We need the wall that closes the front of a low robot's body. Give positions as (x from centreline, z from floor), in mm.

Side plates stand at x ±240, 6 thick, with slots 22.2 high and 6.2 wide at z 72 and 118 to take this wall. The floor plate meets its back at z 22 to 26. The front deck is welded to its face at z 95 to 98, and a person on that deck loads it with 1 kN. Covers lie at z 217.

Through it pass:
- 28 m³/h of cooling air, below the deck
- two cable bushings for 35 holes, at (-205, 70) and (148, 72)
- a camera cable with its plug, near (10, 138); a 60 x 88 blind centred on (11, 153) closes that opening from behind

A cover support is screwed to the back with M4 at (-96, 198) and (110, 198). Dusty halls; 400 a year.

A flat wall with many openings suits laser cutting: 4 mm S355, tapped flat and welded in. Four tabs, 22 high, reach through the side plates and set its height. From front to rear they have 2.2 of play in the slots, so they are clamped against the slots' front edges for welding. Even if they alone carried the 1 kN from the deck, shear would be 1000 / (4 x 22 x 4) = 3 MPa.

Air leaves through 27 slots, each 36 x 6, in one row between the two bushings. Their tops end at z 89, under the deck. Together they open 56 cm², so 28 m³/h passes at about 1.4 m/s.

The camera's opening is 40 wide and 70 high, with a round top at z 188. The blind overlaps it by 10 on each side and by 9 above and below, which gives it a land for glue all round. An opening up to z 197 would end level with the blind, and a blind glued slightly low would then leave a gap for dust. The two M4 threads use the full 4 mm of plate, so the support needs no nuts. The wall has no spare holes: with nothing fastened in them they would let dust in, and close beside the camera's opening they would cut into the blind's land for glue.

The part in FreeCAD (millimetres):

```python
"""Front bulkhead."""

import math
import FreeCAD as App
import Part
from FreeCAD import Vector

WALL_T, WALL_OUT, WALL_TOP = 6, 246, 217
WALL_IN = WALL_OUT - WALL_T
BELLY_Z = 22
BULKHEAD_T = 4
TAB_L = 22
TAB_Z = (72, 118)
ARCH_X, ARCH_W, ARCH_Z = 11, 40, (118, 188)  # the blind behind it overlaps it by 9 above and below
HEAD_SCREWS = [(-96, 198), (110, 198)]
BUSHING_D, BUSHING_AT = 35, [(-205, 70), (148, 72)]
VENT, VENT_PITCH = 6, 10  # width of each slot
OUTLET_AT, OUTLET_L, OUTLETS = (-30, 71), 36, 27  # in the front bulkhead, under the deck


def line(a, b):
    """A straight edge between two points (x, z)."""
    return Part.LineSegment(Vector(a[0], 0, a[1]), Vector(b[0], 0, b[1])).toShape()


def arc(a, b, c):
    """An arc through three points (x, z)."""
    return Part.Arc(*[Vector(x, 0, z) for x, z in (a, b, c)]).toShape()


def plate(edges):
    """A closed outline, as thick as the bulkhead."""
    return Part.Face(Part.Wire(edges)).extrude(Vector(0, BULKHEAD_T, 0))


def window(x, z):
    """A block between two x and two z."""
    return Part.makeBox(x[1] - x[0], BULKHEAD_T, z[1] - z[0], Vector(x[0], 0, z[0]))


def pierce(points, diameter):
    """Round holes. One at a thread's major diameter is tapped."""
    return [Part.makeCylinder(diameter / 2, BULKHEAD_T, Vector(x, 0, z), Vector(0, 1, 0)) for x, z in points]


def vents(middle, length, count):
    """A row of air slots."""
    r = VENT / 2
    low, high = around(middle[1], length - VENT)
    slots = []
    for k in range(count):
        x = middle[0] + (k - (count - 1) / 2) * VENT_PITCH
        slots.append(plate([
            line((x + r, low), (x + r, high)),
            arc((x + r, high), (x, high + r), (x - r, high)),
            line((x - r, high), (x - r, low)),
            arc((x - r, low), (x, low - r), (x + r, low)),
        ]))
    return slots


def arch(x, z, radius):
    """An opening with a round top, and bottom corners of the given radius."""
    left, right = x
    bottom = z[0]
    spring = z[1] - (right - left) / 2
    m = radius * (1 - math.sqrt(0.5))
    return plate([
        line((left + radius, bottom), (right - radius, bottom)),
        arc((right - radius, bottom), (right - m, bottom + m), (right, bottom + radius)),
        line((right, bottom + radius), (right, spring)),
        arc((right, spring), ((left + right) / 2, z[1]), (left, spring)),
        line((left, spring), (left, bottom + radius)),
        arc((left, bottom + radius), (left + m, bottom + m), (left + radius, bottom)),
    ])


def both(half):
    return (-half, half)


def around(middle, size):
    return (middle - size / 2, middle + size / 2)


def cross_wall(top, bottom=BELLY_Z):
    """A wall between the side walls, with its tabs."""
    tabs = [window(both(WALL_OUT), around(z, TAB_L)) for z in TAB_Z]
    return window(both(WALL_IN), (bottom, top)).multiFuse(tabs).removeSplitter()


wall = cross_wall(WALL_TOP)
openings = [arch(around(ARCH_X, ARCH_W), ARCH_Z, 4)]
openings += pierce(HEAD_SCREWS, 4)
openings += pierce(BUSHING_AT, BUSHING_D)
openings += vents(OUTLET_AT, OUTLET_L, OUTLETS)

result = wall.cut(openings)
Part.show(result)
```
